- Holds a satellite antenna with a built-in compass above one arm of a spraying drone.
- Datum: the arm tube's axis, heights straight up from it.
- Arm tube: 40 mm outside, so its top is at 20 mm.
- Split clamp on the arm: a 10 mm bore up to 42 mm. Pegs 3.8 mm thick stand 1.6 mm into the bore from two opposite sides, at 34 mm.
- Antenna: 40 g; its socket is 10.1 mm wide, with its mouth at 87 mm and its floor at 99 mm. The mast is glued into it. The antenna must not turn, or the compass reads wrong.
- The mast must not disturb the compass.
- Load: a 50 N knock at 106 mm.
- Outdoors, in pesticide mist.
- 2,000 a year.

The clamp and the antenna set the outside at 10 mm and the length at 79 mm, from the arm's surface to the socket's floor. What remains is material and wall.

Ordinary steel would pull at the compass, so the mast is 6061-T6 aluminium tube. With a 1 mm wall its section modulus is 58 mm³. A 50 N knock at 106 mm bends it at the clamp's mouth with 50 x 64 = 3,200 N mm, or 55 MPa, against a yield of about 240.

One 4.1 mm hole runs right through at 34 mm and takes both pegs with 0.3 mm of play. They keep the mast from turning or sliding even if the clamp relaxes. The hole lies inside the clamp, below the section that bends most.

The tube is sawn, drilled in a jig and anodised.

CAD program (FreeCAD, mm):

```python
"""Mast. It lies along x, which is the height above the arm tube's axis."""

import FreeCAD as App
import Part
from FreeCAD import Vector

ARM_Z = 528  # height of the arm tubes' axes
ARM_D = 40
MAST_D, MAST_TOP = 10, 627
LEG_WALL = 1.0
MAST_TEE = (ARM_D, 26, MAST_D, 42)
PEG_HOLE = 4.1
PEG_IN = 8


def tube(d, wall, start, end, holes=()):
    """A length of tube along x, with holes right through: (x, "y" or "z", diameter)."""
    base, axis = Vector(start, 0, 0), Vector(1, 0, 0)
    length = Part.makeCylinder(d / 2, end - start, base, axis)
    length = length.cut(Part.makeCylinder(d / 2 - wall, end - start, base, axis))
    for x, along, size in holes:
        direction = Vector(0, 1, 0) if along == "y" else Vector(0, 0, 1)
        length = length.cut(Part.makeCylinder(size / 2, 2 * d, Vector(x, 0, 0) - direction * d, direction))
    return length


result = tube(MAST_D, LEG_WALL, ARM_D / 2, MAST_TOP - ARM_Z, [(MAST_TEE[3] - PEG_IN, "z", PEG_HOLE)])
Part.show(result)
```
